Please close one gap in the underside of a hollow steel beam on an outdoor circuit breaker. Rods move inside the beam, and hands and birds must stay out.

Take the middle of the gap as datum. Two plates bolted under the beam bound the gap at 84 mm to either side along the beam. Across the beam, its two lips are flat from 130 to 176 mm out on each side, with the opening between them. The lips have M6 threads at ±51 mm along and ±155 mm across, open from below.

The cover carries only itself, but a 100 N push upward at its middle may move it by no more than 5 mm. It hangs in damp air and road salt for decades. We need 400 a year.

The cover only has to span 260 mm between the lips and resist a hand, so a flat sheet will do. It is laser-cut from 2 mm galvanised steel. In road salt the zinc won't last for decades, so the sheet will need paint or replacing in time.

Pushed up with 100 N at the middle, a strip 162 mm wide on a 260 mm span bends 1.6 mm, well within the 5 mm. Folded edges would add work for stiffness that nobody needs.

The sheet is 162 mm along the beam, which leaves 3 mm to the plate at each end. Across, it is 352 mm and covers the flat of both lips, but stops where their bends begin, so it lies flat. Four 6.6 mm holes take the M6 screws with play for the beam's folding tolerance. The corners have a 3 mm radius, so that they don't cut the fitter who holds the sheet overhead.

The part in build123d (millimetres):

```python
"""Right bottom sheet."""

from build123d import *

def corners_of(width, height):
    return [(i * width / 2, j * height / 2) for i in (-1, 1) for j in (-1, 1)]


LEG_X = (-740, 740)
HEAD_W = 240
BEAM_L = 2650
BEAM_D = 380
BEAM_T = 6
BEAM_BEND = 8
LIP_GAUGE = 310
SHEET = 2
CAB_X = 52
HANGER_L = 800
BOTTOM_SHEETS = {"outer": (LEG_X[1] + HEAD_W / 2 + 3, BEAM_L / 2), "left": (LEG_X[0] + HEAD_W / 2 + 3, CAB_X - HANGER_L / 2 - 3),
                 "right": (CAB_X + HANGER_L / 2 + 3, LEG_X[1] - HEAD_W / 2 - 3)}  # from x to x
DOWN = (Align.CENTER, Align.CENTER, Align.MAX)


def rounded(width, height, radius, at=(0, 0), z=0):
    with BuildSketch(Plane.XY.offset(z)) as sketch:
        with Locations(at):
            RectangleRounded(width, height, radius)
    return sketch.sketch


def level(points, z):
    return [(x, y, z) for x, y in points]


def drill(diameter, depth, *places):
    with Locations(*places):
        Cylinder(diameter / 2, depth, align=DOWN, mode=Mode.SUBTRACT)


def bottom_screws(span):
    return corners_of(span[1] - span[0] - 60, LIP_GAUGE)


span = BOTTOM_SHEETS["right"]

with BuildPart() as part:
    extrude(rounded(span[1] - span[0], BEAM_D - 2 * (BEAM_T + BEAM_BEND), 3), SHEET)
    drill(6.6, SHEET, *level(bottom_screws(span), SHEET))

result = part.part
```
